This part holds the servo that drives a soil probe into the ground, and gives a parked camera a rest. Take the origin level with the robot's deck, below the servo's axis, in the plane where its ears seat; x runs inboard, y rearward, z up. The axis is at z 44. The 40.4 × 20 case stands upright, long end up, and passes outboard through the part, with its lead's outlet, 6 wide, standing 1 proud of its lower end; its M3 ear holes lie at y ±5, 34.85 above and 14.65 below the axis. The deck is flat only inboard of x 8.6, and has M3 threads at (33.6, −8), (33.6, 26) and (15.1, 24). A rod pushes up with 30 N at x 26.7 and swings through the deck from y 11 to 50. The camera's underside comes down at z 91.5, above (−10, 4), on a 3 mm rubber pad, with up to 42 N. Ten a year, outdoors.

Servo, deck and camera ask for three faces at right angles, so one strip of 2 mm 5052-H32 is bent twice into foot, wall and shelf, then painted.

The wall is 30 wide. Its 41 × 20.6 window passes the servo's case with 0.3 mm round it, and a notch below lets the lead through. The rod's push acts 27.7 mm from the wall's middle: 30 N × 27.7 mm = 830 N mm. The ears pass this on as a pair of 17 N forces, 49.5 mm apart, so the wall bends hardest at the window's lower end: 17 N × 45 mm on the 9.4 mm left beside it is about 120 MPa. The parked camera can press at the same time, and bends the wall the same way: 42 N × 9 mm = 380 N mm, or 60 MPa more. Together that is about 180 MPa. The alloy typically yields at 190, but the sheet is only guaranteed to reach 160, so the wall as drawn can stay bent. The strip must be 2 mm S355 steel instead, which yields at 355 and keeps every size. Below that the wall flares to 46 mm at the foot, where the bending meets the screws.

The foot is slotted 5.5 wide for the rod. The shelf's top is 88.5 mm up, so that the camera meets the 3 mm pad, and it reaches 16 mm outboard to hold the whole pad.

CAD program (CadQuery, mm):

```python
"""Probe bracket. Stands on the deck, with a window for the probe's servo and a shelf for the parked camera; z = 0 is the deck.
x runs outboard from the robot's middle, opposite to the brief's x: the servo's ears seat at x 70.6, and its axis lies at y -114."""

import math
import cadquery as cq

SHEET = 2  # every plate and bracket
BEND_R = 2
CLEAR = {2.5: 2.9, 3: 3.4, 4: 4.5, 5: 5.3, 8: 8.4}  # clearance holes by thread
DECK_Z = 128
HULL_X = 66
SERVO_L = 40.4
SERVO_W = 20
SERVO_AXIS = 10.1
SERVO_MID = SERVO_AXIS - SERVO_L / 2
SERVO_EAR_T = 2.5
SERVO_HOLES = [(SERVO_MID + x, y) for x in (-24.75, 24.75) for y in (-5, 5)]
SERVO_WINDOW = (SERVO_L + 0.6, SERVO_W + 0.6)
SERVO_NOTCH = (3, 6.6)  # lets the lead through a closed window
HORN_TOP = 16.6
END_PLAY = 0.1
BUSH_FLANGE_T = 1
PIVOT_GAP = BUSH_FLANGE_T + END_PLAY
STUD_COLLAR = 6
SPACED_GAP = STUD_COLLAR + PIVOT_GAP
SWING_EARS_Z = 169.5
HOUSING_Z = SWING_EARS_Z + SERVO_EAR_T
HOUSING_H = 32.5
TURRET_GAP = 2
TURRET_Z = HOUSING_Z + HOUSING_H + TURRET_GAP
SERVO_FLOOR = 14.5  # from the axis of the camera arm's lift servo to the underside of that servo's own bracket
SHOULDER_Z = TURRET_Z + SERVO_FLOOR
PARK_PAD_H = 3
FOREARM_TILT = 11
ELBOW = (-93, -33)
CAMERA_RISE = 4.5
CAMERA_WAIST = 41.2
CRANK_Y = -114
CRANK_Z = 172
RAIL_X = HULL_X - SHEET - 10  # the rail's underside
PROBE_EARS_X = RAIL_X + HORN_TOP
PROBE_ROD_X = RAIL_X - SHEET - SPACED_GAP  # the rod's face toward the crank
PROBE_BASE = (33, -83)  # the servo bracket's foot: inner end, rear edge
PROBE_WALL_W = 30
REST_W = 16
PROBE_BASE_SCREWS = [(37, -122), (37, -88), (55.5, -90)]
ROD_SLOT = (PROBE_ROD_X - SHEET / 2, -82, 5.5, 48)  # x, y, width, length


def polar(radius, degrees, centre=(0, 0)):
    return centre[0] + radius * math.cos(math.radians(degrees)), centre[1] + radius * math.sin(math.radians(degrees))


def turned(point, degrees):
    return polar(math.hypot(*point), math.degrees(math.atan2(point[1], point[0])) + degrees)


WRIST_Z = SHOULDER_Z - turned(ELBOW, -FOREARM_TILT)[1]
REST_Z = WRIST_Z + CAMERA_RISE - CAMERA_WAIST / 2 - PARK_PAD_H

top, axis = REST_Z - DECK_Z, CRANK_Z - DECK_Z
front, back = CRANK_Y - PROBE_WALL_W / 2, CRANK_Y + PROBE_WALL_W / 2
inner, outer = PROBE_EARS_X, PROBE_EARS_X + SHEET  # the wall's two faces
end = PROBE_EARS_X + REST_W
bend = BEND_R + SHEET  # outside radius

# the folded sheet: foot, wall and shelf
bracket = (
    cq.Workplane("XZ", origin=(0, PROBE_BASE[1], 0))
    .moveTo(PROBE_BASE[0], 0)
    .lineTo(outer - bend, 0)
    .tangentArcPoint((bend, bend))
    .lineTo(outer, top - SHEET - BEND_R)
    .tangentArcPoint((BEND_R, BEND_R))
    .lineTo(end, top - SHEET)
    .lineTo(end, top)
    .lineTo(inner + bend, top)
    .tangentArcPoint((-bend, -bend))
    .lineTo(inner, SHEET + BEND_R)
    .tangentArcPoint((-BEND_R, -BEND_R))
    .lineTo(PROBE_BASE[0], SHEET)
    .close()
    .extrude(PROBE_BASE[1] - front)
)

# its outline seen along x
outline = (
    cq.Workplane("YZ")
    .polyline([(front, 0), (PROBE_BASE[1], 0), (PROBE_BASE[1], 12), (back, 30), (back, top), (front, top)])
    .close()
    .extrude(end)
    .edges("|X and (not (<Z or >Z))")
    .fillet(4)
)
bracket = bracket.intersect(outline).edges("|Z and (<X or >X)").fillet(2)

# servo window, lead notch and ear screws
window = cq.Workplane("YZ").center(CRANK_Y, axis - SERVO_MID).rect(*SERVO_WINDOW[::-1]).extrude(end)
notch = cq.Workplane("YZ").center(CRANK_Y, axis - SERVO_AXIS).rect(*SERVO_NOTCH[::-1]).extrude(end)
ear_screws = (
    cq.Workplane("YZ")
    .pushPoints([(CRANK_Y + y, axis - x) for x, y in SERVO_HOLES])
    .circle(CLEAR[3] / 2)
    .extrude(end)
)
bracket = bracket.cut(window).cut(notch).cut(ear_screws)

# deck screws and the rod's slot
base_screws = cq.Workplane("XY").pushPoints(PROBE_BASE_SCREWS).circle(CLEAR[3] / 2).extrude(SHEET)
rod_slot = cq.Workplane("XY").center(*ROD_SLOT[:2]).slot2D(ROD_SLOT[3], ROD_SLOT[2], 90).extrude(SHEET)

result = bracket.cut(base_screws).cut(rod_slot)
```
